Between a stirrer's 340 °C plate and its housing, this shield keeps heat off the deck, sheds drips and passes 83 N from each of three legs to silicone mounts. From the plate's axis and the deck's top, the 8 mm legs stand on a 54 mm radius, 120° apart, one at the rear, and move out 0.36 mm when hot; their 11 mm flanges bear 6.5 mm up, and the 16 mm mounts end 3.5 mm up. The plate's rim, 135 mm outside and 133.4 mm inside, ends 19.5 mm up, a 68 mm cap at the centre and a lead grommet's rim of 41 × 21 mm, 46 mm ahead of it, stand up from the deck, and a 122 mm insulation ring, open for 43° to each side of the front, lies level with the flanges' undersides; the deck is 155 mm wide, an earth lead needs an M4 screw, and 15,000 are made a year.

Drips decide the section. The lip is 128.5 mm across, about 2.4 mm inside the plate's rim and 0.8 mm below its end, so water leaving the rim falls outside the pan's wall. It lands on a sloping skirt 145 mm across, 5 mm beyond the plate all round, and runs off to the deck.

The skirt leaves the wall partway up, which one drawn sheet could not do. I die-cast the pan in aluminium A380, with seats and earth boss in the same shot, and coat it with heat-resistant paint. The earth screw is needed because silicone mounts insulate the pan.

The floor is 2 mm thick. Three seats stand 1 mm above it and keep the insulation ring off liquid draining across the floor. Each carries 83 N / 34 mm² = 2.4 MPa. Their slots give a leg 0.55 mm each way radially, enough for its 0.36 mm, but only 0.15 mm sideways, so the three legs keep the pan centred.

One opening clears the cap by over 2 mm and the grommet's rim by 1.5 mm, and lets spills drain.

CAD program (build123d, mm):

```python
"""Shield pan. The origin is on the plate's axis, 59.5 mm below the deck's top; z points up and -Y to the front."""

from math import cos, radians, sin, tan
from build123d import *

WALL = 2.4
DRAFT = 1.5
PAN_D, PAN_Z, PAN_WALL, SKIRT_D, SKIRT_Z = 132, 63, 2, 145, 67
LIP_D, LIP_Z, SEAT_H, PAN_GAP = 128.5, 78.2, 1, 2.5  # the pan's lip stands well within the plate's drip edge
BOSS_D = 9
LEG_R = 54
LEG_ANGLES = (90, 210, 330)
SPACER_D = 8
FLANGE_D = 11
GROWTH = 0.4
BOND_R, BOND_ANGLE, PAN_BOND_Z = 55, 35, 71  # earth screws of plate and pan, to each side of the leads
WELL_D = 62
CAP_T = 0.5
LEAD_Y = -46
LEAD_SLOT = (36, 16)
LEGS = [(LEG_R * cos(radians(a)), LEG_R * sin(radians(a))) for a in LEG_ANGLES]
PLATE_BOND, PAN_BOND = [(side * BOND_R * sin(radians(BOND_ANGLE)), -BOND_R * cos(radians(BOND_ANGLE))) for side in (1, -1)]
SEAT_Z = PAN_Z + PAN_WALL + SEAT_H


def taper(d, h, draft=DRAFT):
    """A boss or pin, d across at z = 0, that widens toward z = h."""
    with BuildPart() as part:
        with BuildSketch(Plane.XZ):
            Polygon((0, 0), (d / 2, 0), (d / 2 + abs(h) * tan(radians(draft)), h), (0, h), align=None)
        revolve(axis=Axis.Z)
    return part.part


def lead_slot(grow=0):
    with BuildSketch() as sketch:
        with Locations((0, LEAD_Y)):
            SlotOverall(LEAD_SLOT[0] + 2 * grow, LEAD_SLOT[1] + 2 * grow)
    return sketch.sketch


def pan_casting():
    r, rim, lip, floor = PAN_D / 2, SKIRT_D / 2, LIP_D / 2, PAN_Z + PAN_WALL
    with BuildPart() as pan:
        with BuildSketch(Plane.XZ) as section:
            Polygon((0, PAN_Z), (lip - 0.2, PAN_Z), (lip + 0.3, SKIRT_Z + 1.8), (rim, SKIRT_Z), (rim - 0.2, SKIRT_Z + 1.4), (r + 0.2, SKIRT_Z + 4),
                    (r, LIP_Z - 2.2), (lip, LIP_Z), (lip - 1.3, LIP_Z), (lip - 2, floor), (0, floor), align=None)
            fillet([v for v in section.vertices() if v.X > 1 and v.Y < floor + 0.1], 1.2)
            fillet([v for v in section.vertices() if lip < v.X < r + 1 and SKIRT_Z < v.Y < SKIRT_Z + 5], 1)
        revolve(axis=Axis.Z)
        with Locations(*[(*at, SEAT_Z) for at in LEGS]):
            add(taper(FLANGE_D + 3, -SEAT_H, 20))
        with Locations((*PAN_BOND, PAN_BOND_Z)):
            add(taper(BOSS_D - 0.8, floor - PAN_BOND_Z, 3))
            add(taper(3.1, floor - PAN_BOND_Z, -2), mode=Mode.SUBTRACT)  # cored lead for the drill
        with BuildSketch(Plane.XY.offset(PAN_Z)):  # it drains round the rotor cap and the lead grommet
            Circle(WELL_D / 2 + WALL + CAP_T + PAN_GAP)
            add(lead_slot(WALL + PAN_GAP - 1))
            with Locations((0, -WELL_D / 2 - 5)):
                Rectangle(LEAD_SLOT[0], 15)
            with PolarLocations(LEG_R, len(LEGS), LEG_ANGLES[0]):  # the legs centre it and slide in it
                SlotCenterToCenter(2 * GROWTH, SPACER_D + 0.3)
        extrude(amount=SEAT_Z - PAN_Z, mode=Mode.SUBTRACT)
    return pan.part


with BuildPart() as pan:
    add(pan_casting())
    with Locations((*PAN_BOND, PAN_BOND_Z)):
        Hole(2)  # M4

result = pan.part
```
